This is the tread of a robot mower's drive wheel, which has to climb a 40 % slope on wet grass without tearing the lawn. It goes on a polypropylene wheel whose rim is 38 mm wide and grows from 84.8 mm radius at the inner edge to 85.3 mm. The last 2 mm at the outer edge is a visible ring of 86 mm radius, and twelve keys, 3 mm wide and about 0.5 mm high, run across the rim. The axle must stand 102 mm above firm ground, and the wheel arch comes as near as 103 mm to it. On the slope each wheel carries 38 N and must push with 21 N. It works from spring to autumn in sun, mud and clippings; 40,000 are needed each year.

A push of 21 N under 38 N asks for a grip of 0.55. I do not trust a smooth tyre with that on wet grass, so the tread has to bite between the blades of grass.

It has 30 lugs, 10 mm high, on a tread of 92 mm radius. They taper from about 6 mm at the root to 2.4 mm at the tip, so they sink in under a light machine. They stand in two rows of 15, staggered, and a new lug meets the ground every 21 mm of travel. Each runs on as a 2 mm ridge over the other half of the tread.

The material is TPE, injected straight onto the wheel. It bonds to polypropylene and flows round the keys, so there is no gluing or stretching on. The lugs end at the middle of the tread, and the mould parts there without slides. It opens along the axle, though, and that way the lugs, 17.5 mm long, and their ridges would drag on the steel if they were straight. So their flanks and tops have 1° of draft, which takes 0.3 mm off each face at the tread's edges and nothing at its middle, where the tips keep the axle at 102 mm. About 7 mm of rubber lies over the rim.

The part in CadQuery (millimetres):

```python
"""Tyre: z is the axle, outward from the middle of the rim. AXLE_Z, the axle's height over the ground, is the radius of the lugs' tips at the middle of the tread."""

import math
import cadquery as cq

AXLE_Z = 102
TYRE_HALF = 19
TYRE_R, RING_R, CAP_R = 92, 86, 70
LUGS = 15  # in each of two staggered rows


def tan(degrees):
    return math.tan(math.radians(degrees))


def grown(points, by):
    """A closed counterclockwise outline moved outward."""
    corners = [cq.Vector(x, y, 0) for x, y in points]
    up = cq.Vector(0, 0, 1)
    out = []
    for a, b, c in zip(corners[-1:] + corners[:-1], corners, corners[1:] + corners[:1]):
        m, n = (b - a).normalized().cross(up), (c - b).normalized().cross(up)
        p = b + (m + n) * (by / (1 + m.dot(n)))
        out.append((p.x, p.y))
    return out


def prism(points, root, tip, draft=1, by=0):
    """An outline raised from height root to height tip: true to size at its tip, wider at its root."""
    return (
        cq.Workplane("XY", origin=(0, 0, root))
        .polyline(grown(points, by + abs(tip - root) * tan(draft))).close()
        .workplane(offset=tip - root)
        .polyline(grown(points, by)).close()
        .loft(ruled=True, clean=False)
    )


def lathe(profile):
    """An (r, z) profile turned about the axle."""
    return cq.Workplane("XZ").polyline(profile).close().revolve(360, (0, 0, 0), (0, 1, 0))


def wheel_rim():
    # The face that the tyre is moulded on, with keys that carry the torque
    rim = lathe([(0, -TYRE_HALF), (RING_R - 1.2, -TYRE_HALF), (RING_R - 0.7, TYRE_HALF - 2), (RING_R, TYRE_HALF - 2), (RING_R, TYRE_HALF), (CAP_R, TYRE_HALF + 1), (0, TYRE_HALF + 1)])
    oblong = [(RING_R - 3, -1.5), (RING_R - 0.5, -1.5), (RING_R - 0.5, 1.5), (RING_R - 3, 1.5)]
    key = prism(oblong, TYRE_HALF - 1.5, -TYRE_HALF + 4, 0.5)
    for a in range(0, 360, 30):
        rim = rim.union(key.rotate((0, 0, 0), (0, 0, 1), a), clean=False)
    return rim


tyre = lathe([(RING_R - 2, -TYRE_HALF), (TYRE_R - 2, -TYRE_HALF), (TYRE_R - 0.3, -TYRE_HALF + 2), (TYRE_R, 0), (TYRE_R - 0.3, TYRE_HALF - 2.5), (TYRE_R - 2, TYRE_HALF - 0.5), (RING_R - 2, TYRE_HALF - 0.5)])
# Each lug crosses one half of the tread and runs on as a low ridge over the other
paddle = [(TYRE_R - 2, -3.6), (TYRE_R + 2, -2.6), (AXLE_Z - 1, -2.2), (AXLE_Z, -1.2), (AXLE_Z, 1.2), (AXLE_Z - 1, 2.2), (TYRE_R + 2, 2.6), (TYRE_R - 2, 3.6)]
ridge = [(TYRE_R - 2, -3), (TYRE_R + 2, -1.6), (TYRE_R + 2, 1.6), (TYRE_R - 2, 3)]
for row in (1, -1):
    # Both are true to size at the middle, where the mould parts, and drafted by 1 degree toward the tread's edges
    high, low = (prism(shape, 0, end, by=-abs(end) * tan(1)) for shape, end in ((paddle, row * (TYRE_HALF - 1.5)), (ridge, -row * (TYRE_HALF - 2))))
    lug = high.union(low, clean=False)
    for k in range(LUGS):
        tyre = tyre.union(lug.rotate((0, 0, 0), (0, 0, 1), -96 + (k + (row < 0) / 2) * 360 / LUGS), clean=False)
tyre = tyre.cut(wheel_rim(), clean=False)

result = tyre
```
